Dealers open this lid to reach a servomotor's resolver, and between visits it must keep out water jets. It sits in a recess 80.4 mm across and 3 mm deep, whose floor is the datum; ahead of the floor is a 60 mm bore with a tapered mouth, and four M3 threads, 6 mm deep, lie on a 70 mm circle on the diagonals. Two opposite notches in the recess's edge, 8 mm across, centred on an 86 mm circle and 1 mm deeper than the datum, are there to lever the lid out. The shaft's end turns level with the datum on the axis, the resolver's nut and leads fill the middle 50 mm of the bore, nothing may stand out behind the recess, and 1,200 are needed a year.

The lid is round, carries no load and needs one accurate sealing diameter, so it is turned from 6061-T6 bar; at this volume a mould would save little.

A 59.92 mm spigot, 5 mm long, enters the bore. Its groove leaves 1.2 mm for a 1.5 mm O-ring, a squeeze of 20%. The screws lie outside the ring, so their holes are no leak path.

The inside is dished to 53 mm across, which clears nut and leads, and its floor lies 1 mm behind the turning shaft end. That leaves a 2 mm wall in the middle and 2.3 mm under the O-ring groove. The rim stays 3 mm thick, flush with the recess, and takes countersunk M3 heads without any standing out. The 80 mm outside leaves 0.2 mm all round, so the spigot alone centres the lid. The notches reach 1 mm under its rim, where a screwdriver lifts it against the O-ring's grip.

The part in FreeCAD (millimetres):

```python
"""Rear cover."""

import math

import FreeCAD as App
import Part
from FreeCAD import Vector

EDGE = 0.3  # broken edges
LEAD = 0.5  # lead-in chamfers
SPIGOT_PLAY = 0.08  # H8/f7
CLEAR = {2: 2.2, 2.5: 2.7, 3: 3.4, 4: 4.5}
GLAND_W = 2
GLAND_DEPTH = 1.2
SMALL_M = 3
CUP_BORE = 60
COVER_D, COVER_T, COVER_WALL, COVER_SPIGOT_L, COVER_DISH_D = 80, 3, 2, 5, 53
COVER_PCD = 70
COVER_SINK_D = 6.7


def half_section(points):
    """A section to revolve about z, from (diameter, z) corners."""
    corners = [Vector(d / 2, 0, z) for d, z in points]
    return Part.Face(Part.makePolygon(corners + corners[:1]))


def gland(d, z):
    """Corners of an O-ring's groove round a spigot that fits the bore d, toward +z."""
    spigot, root = d - SPIGOT_PLAY, d - 2 * GLAND_DEPTH
    return [(spigot, z - GLAND_W / 2), (root, z - GLAND_W / 2), (root, z + GLAND_W / 2), (spigot, z + GLAND_W / 2)]


COVER_SPIGOT_D, COVER_GLAND_Z = CUP_BORE - SPIGOT_PLAY, -COVER_SPIGOT_L / 2
COVER_OUTSIDE = [
    (COVER_SPIGOT_D - 2 * LEAD, -COVER_SPIGOT_L), (COVER_SPIGOT_D, LEAD - COVER_SPIGOT_L), *gland(CUP_BORE, COVER_GLAND_Z), (COVER_SPIGOT_D, 0),
    (COVER_D - 2 * LEAD, 0), (COVER_D, LEAD), (COVER_D, COVER_T - EDGE), (COVER_D - 2 * EDGE, COVER_T)]

dish = COVER_T - COVER_WALL
section = half_section([(0, dish), (COVER_DISH_D, dish), (COVER_DISH_D, -COVER_SPIGOT_L), *COVER_OUTSIDE, (0, COVER_T)])
cover = section.revolve(Vector(0, 0, 0), Vector(0, 0, 1), 360)

sink_r = COVER_SINK_D / 2
for angle in (45, 135, 225, 315):
    x = COVER_PCD / 2 * math.cos(math.radians(angle))
    y = COVER_PCD / 2 * math.sin(math.radians(angle))
    hole = Part.makeCylinder(CLEAR[SMALL_M] / 2, COVER_T + 1, Vector(x, y, -1))
    sink = Part.makeCone(0, sink_r, sink_r, Vector(x, y, COVER_T - sink_r))  # 90 degrees
    cover = cover.cut(hole.fuse(sink))

result = cover
Part.show(result)
```
